A motor brake clamps a disc that turns with the shaft. The disc must be free to slide along the shaft, so a hub between the two passes the torque.

Datum: the hub's front face, against a shaft shoulder.

- Shaft: 15 mm, key 5 x 5 x 10 standing 2 mm proud. A circlip holds the hub at 12 mm from the datum.
- Disc: steel, 5 mm thick. It lies from 7 to 12 mm when new and moves up to 2 mm toward the datum as it wears. Its bore will be cut to suit the hub.
- The first 4 mm of the hub turn inside a fixed 36 mm bore.
- Torque: 10 Nm, either way, with frequent stops.
- Dry, with some brake dust. 5,000 a year.

The hub needs teeth outside, a keyway inside and the same outline along its whole length. That suits pressing and sintering, which form both in one stroke; only the bore is ground afterwards.

Twelve teeth reach from 28 to 33 mm diameter, which leaves 1.5 mm all round in the fixed bore. They share 10 Nm at 15.25 mm mean radius, about 55 N each. On the disc's 5 mm that is a pressure of some 6 MPa, low enough for the disc to slide without digging in. The teeth narrow toward their tips, which are rounded to 0.7 mm so that the press tool has no sharp corners there.

They run the full 12 mm, so the disc stays engaged from new to worn.

The keyway is 2.3 mm deep and leaves 3.9 mm of metal between its corners and the root circle of the teeth. The key presses with 1.3 kN on about 10 mm², or 133 MPa, which is the highest load in the part.

The part in OpenSCAD (millimetres):

```openscad
// Brake hub.

$fn = 96;

KEY = [5, 2.3];  // DIN 6885 for a 15 mm bore: wide, depth in hub
SPLINES = 12;
SPLINE_R = [14, 16.5];
SPLINE_W = 4;
SPLINE_TIP_R = 0.7;
HUB_L = 12;
BRAKE_BORE = 15;
eps = 1;

module keyed_bore(d, z0, z1) {
    translate([0, 0, z0]) {
        cylinder(d = d, h = z1 - z0);
        translate([0, -KEY[0] / 2, 0])
            cube([d / 2 + KEY[1], KEY[0], z1 - z0]);
    }
}

// One tapered tooth along +x, rounded at the tip only
module spline_tooth() {
    root = SPLINE_R[0] - 1;
    tip = SPLINE_R[1];
    half = SPLINE_W / 2;
    hull() {
        offset(r = SPLINE_TIP_R) offset(delta = -SPLINE_TIP_R)
            polygon([[root, -half - 0.6], [tip, 0.6 - half], [tip, half - 0.6], [root, half + 0.6]]);
        polygon([[0, 0], [root, -half - 0.6], [root, half + 0.6]]);
    }
}

module splined() {
    circle(SPLINE_R[0]);
    for (i = [0 : SPLINES - 1])
        rotate(i * 360 / SPLINES) spline_tooth();
}

difference() {
    linear_extrude(HUB_L) splined();
    keyed_bore(BRAKE_BORE, -eps, HUB_L + eps);
}
```
